Where a drone's detachable left wing meets the body, a rib must tie two spars together, hold the electrical plug and take the locking screw, outdoors in full sun. With x forward from the main spar, y outboard and z up, it bears on the body's plate at y 62, the wing's foam starts at y 64, and the section runs from x 58 to -149, 24 mm thick; the spars are 10 mm (x 0, z 88) and 6 mm (x -55, z 86), and the plug is 26 × 7 mm at x -29, z 88. The body's tab, 10 mm wide between z 81.5 and 84, enters at x 26 and reaches y 75, with an M3 screw from below at y 70 for a 4 mm insert. Rotor thrust can twist the joint by 2.1 N m and the wing can pull outward with 12 N; 3,000 a year.

The twist becomes a pair of forces at the spars, 2,100 / 55 = 38 N each, so one stiff plate should join them. Sunlight and the number of features point to moulded ASA.

The plate fills the 2 mm between body and foam. Its spar holes are 10.1 and 6.1 mm, for glue, and four slots lighten it. The plug's opening has 0.05 mm round it.

A flange runs outboard along the underside to y 80. It gives the rib a glued hold on the foam and lines the edge that is handled at every rigging. It thins from 1.2 to about 0.8 mm, which is its draft.

The body's tab enters through an opening 10.4 mm wide. Just above it stands a tab 4.2 mm thick, deep enough for the 4 mm insert, so the screw draws plastic against plastic and never squeezes foam. A slot 7 mm wide, open at the flange's edge, lets the screw through.

The model, in CadQuery:

```python
"""Root rib left."""

import math
import cadquery as cq

GLUE = 0.05  # bond line
PIN_DRAFT = 0.6
STUB = [(28, 66, -192, 26), (43, 63, -174, 27), (52, 60, -158, 25), (60, 58, -149, 24)]  # wing root fillet. Rows: y, leading edge, trailing edge, thickness
ROOT_Y, RIB = STUB[-1][0], 2
WING_Z, INCIDENCE, CAMBER = 84, 1.5, 0.25  # camber as a share of the thickness
TRAILING_EDGE = 2.4
SPAR_FLOOR = 83  # underside of the spars
SPARS = [(0, 10, 344), (-55, 6, 218)]  # x, diameter, outer end
SHOE, SHOE_T, SHOE_PROUD = (49, 80), 1.2, 0.3  # root plate and root rib line the underside of the joint between these y
PLUG_X, PLUG_Z, PLUG = -29, 88, (26, 7)  # wing connector
RIB_WINDOWS = [(42, 89, 14, 8), (13, 89, 11, 10), (-78, 86.5, 30, 11), (-110, 83.8, 26, 6)]  # x, z, length and width
LOCK_X, LOCK_Y, LOCK_Z = 26, 70, 84  # wing screw


def tan(degrees):
    return math.tan(math.radians(degrees))


def slab(x, y, z):
    """A box between limits."""
    center = (sum(x) / 2, sum(y) / 2, sum(z) / 2)
    return cq.Workplane("XY", origin=center).box(x[1] - x[0], y[1] - y[0], z[1] - z[0])


def side_view(y):
    """The workplane at y on which a sketch reads (x, z)."""
    return cq.Workplane("XZ", origin=(0, y, 0))


def airfoil_points(nose, tail, thick, camber=0.0, z=0.0, incidence=0.0, edge=TRAILING_EDGE):
    """A NACA four-digit section as (x, z), from the trailing edge along the underside and back over the top."""
    points = []
    for k in range(-10, 11):
        u = (k / 10) ** 2
        half = 5 * thick * (0.2969 * u ** 0.5 - 0.126 * u - 0.3516 * u ** 2 + 0.2843 * u ** 3 - 0.1036 * u ** 4) + edge / 2 * u
        x = nose + (tail - nose) * u
        points.append((x, z + x * tan(incidence) + 4 * camber * thick * u * (1 - u) + math.copysign(half, k)))
    return points


def wing_section(y, *row):
    """The section as a closed outline, with a blunt trailing edge."""
    points = airfoil_points(*row, CAMBER, WING_Z, INCIDENCE)
    return side_view(y).spline(points, parameters=list(range(21))).close()


def shoe_section(y, low, high):
    """A band along the underside of the wing's root, between two heights over it."""
    under, over = (airfoil_points(*STUB[-1][1:], CAMBER, WING_Z + rise, INCIDENCE)[1:9] for rise in (low, high))
    return (
        side_view(y)
        .spline(under, parameters=list(range(8)))
        .lineTo(*over[-1])
        .spline(over[::-1], parameters=list(range(8)))
        .close()
        .val()
    )


def spar_z(d):
    return SPAR_FLOOR + d / 2


def shoe(start, end):
    """The flange that lines the underside of the joint, thinning toward its free edge."""
    draft = abs(end - start) * tan(PIN_DRAFT)
    return cq.Solid.makeLoft([
        shoe_section(start, -SHOE_PROUD, SHOE_T - SHOE_PROUD),
        shoe_section(end, draft - SHOE_PROUD, SHOE_T - SHOE_PROUD - draft),
    ])


def root_profile(y, bores):
    """A rib of the root's outline, RIB thick, with holes for the spars and the connector."""
    profile = wing_section(y, *STUB[-1][1:]).extrude(-RIB)
    for x, z, length, width in RIB_WINDOWS:
        profile = profile.cut(side_view(y).center(x, z).slot2D(length, width).extrude(-RIB))
    for (x, d, _), bore in zip(SPARS, bores):
        profile = profile.cut(side_view(y - 12).center(x, spar_z(d)).circle(bore / 2).extrude(-(RIB + 12)))
    return profile.cut(
        slab((PLUG_X - PLUG[0] / 2 - GLUE, PLUG_X + PLUG[0] / 2 + GLUE), (y, y + RIB), (PLUG_Z - PLUG[1] / 2 - GLUE, PLUG_Z + PLUG[1] / 2 + GLUE))
    )


def lock_tab(y, z, thick):
    """A tab that reaches outboard from y, for the wing screw."""
    return (
        cq.Workplane("ZX", origin=(LOCK_X, y, z + thick / 2))
        .rect(thick, 10)
        .extrude(LOCK_Y + 5 - y, taper=0.5)
    )


rib = root_profile(ROOT_Y + RIB, [d + 2 * GLUE for _, d, _ in SPARS])
rib = rib.union(shoe(ROOT_Y + 1.5 * RIB, SHOE[1]))
rib = rib.cut(  # lets the wing screw through the shoe
    cq.Workplane("XY", origin=(LOCK_X, SHOE[1], LOCK_Z - 4))
    .slot2D(2 * (SHOE[1] - LOCK_Y) + 7, 7, 90)
    .extrude(-6)
)
rib = rib.cut(slab((LOCK_X - 5.2, LOCK_X + 5.2), (ROOT_Y, ROOT_Y + 2 * RIB), (LOCK_Z - 2.7, LOCK_Z + 0.02)))
rib = rib.union(lock_tab(ROOT_Y + 2 * RIB, LOCK_Z + 0.02, 4.2))
rib = rib.cut(cq.Workplane("XY", origin=(LOCK_X, LOCK_Y, LOCK_Z - 1)).circle(4 / 2).extrude(6))

result = rib
```
